A sack gripper hangs its two swinging rake shafts from a pair of beams, one at each end, 600 of them a year. From the middle of the beam's top face, two rails 60 mm wide cross above it at 155 mm to either side, each held by two M10 screws 15 mm to either side of its middle, and the shafts run at 265 to either side and 123 below, in bought pillow blocks 43 mm high whose feet are 165 long, with two M16 bolts 121 apart; a valve unit stands on top with M6 screws at 83 to either side, and a hose holder with an M10 stud goes on the outer face, at 230 along and 16 down. Each shaft loads its block with about 600 N downwards and up to 1.6 kN along the beam, at every sack.

The shaft's height less the pillow block leaves 80 mm for the beam's depth. At that depth strength is no problem: 600 N at 110 mm beyond the rail and 1.6 kN at 83 mm below the beam's middle give 199 N m, or about 5 MPa. So the threads decide the rest.

A width of 40 mm leaves 12 mm beside each M16 thread, and the length of 760 mm backs the pillow blocks' feet from end to end. Solid 6061-T6 bar takes threads straight into the metal, where a hollow section would need inserts or nuts. They are deep, as aluminium asks: 33 mm for M16 from below and 24 for the M10 screws of the rails from above.

Flat bar is sawn to length, all twelve of its edges are chamfered 0.5 mm, and the holes are tapped in a jig. Chamfers round the two broad sides alone would leave the four 40 mm edges across the sawn ends sharp, where a hand meets them. Both beams get every hole, so there is one part to stock.

The part in CadQuery (millimetres):

```python
"""Cross beam."""

import math
import cadquery as cq

EDGE_BREAK = 0.5  # the chamfer on cut edges that a hand meets
PITCH = {3: 0.5, 4: 0.7, 5: 0.8, 6: 1, 8: 1.25, 10: 1.5, 12: 1.75, 16: 2, 20: 2.5}
RAIL_X = 155
BEAM = (760, 40, 80)
SHAFT_X = 265
PILLOW_BOLTS = 121
VALVE_SCREWS = (-83, 83)
GRIPPER_CLAMP_AT = (230, -16)  # on the outer side of a beam


def point_of(d):
    return d / 2 / math.tan(math.radians(70))


def tap_drill(size):
    return round(size - PITCH[size], 1)


def tapped(face, points, size, depth):
    """Tools for tapped holes at points on a workplane whose normal points out of the body."""
    core, floor = tap_drill(size) / 2, depth + 3 * PITCH[size]
    tool = (
        cq.Workplane("XZ")
        .polyline([
            (0, -floor - point_of(2 * core)),
            (core, -floor),
            (core, -depth),
            (size / 2, -depth),
            (size / 2, 0),
            (0, 0),
        ])
        .close()
        .revolve(360, (0, 0, 0), (0, 1, 0))
        .val()
    )
    return face.pushPoints(points).eachpoint(lambda place: tool.moved(place), True)


def both_ends(points):
    return points + [(-x, -y) for x, y in points]


BEAM_BOLTS = (-15, 15)

top = cq.Workplane("XY")
left = cq.Workplane("ZX", origin=(GRIPPER_CLAMP_AT[0], BEAM[1] / 2, GRIPPER_CLAMP_AT[1]))
under = cq.Workplane(cq.Plane(origin=(0, 0, -BEAM[2]), xDir=(1, 0, 0), normal=(0, 0, -1)))

beam = (
    cq.Workplane("XY")
    .box(*BEAM)
    .translate((0, 0, -BEAM[2] / 2))
    .edges()
    .chamfer(EDGE_BREAK)  # the sawn ends too
    .cut(tapped(top, both_ends([(RAIL_X + x, 0) for x in BEAM_BOLTS]), 10, 24))
    .cut(tapped(left, [(0, 0)], 10, 14))
    .cut(tapped(top, [(x, 0) for x in VALVE_SCREWS], 6, 14))
    .cut(tapped(under, both_ends([(SHAFT_X + x, 0) for x in (PILLOW_BOLTS / 2, -PILLOW_BOLTS / 2)]), 16, 33))
)

result = beam
```
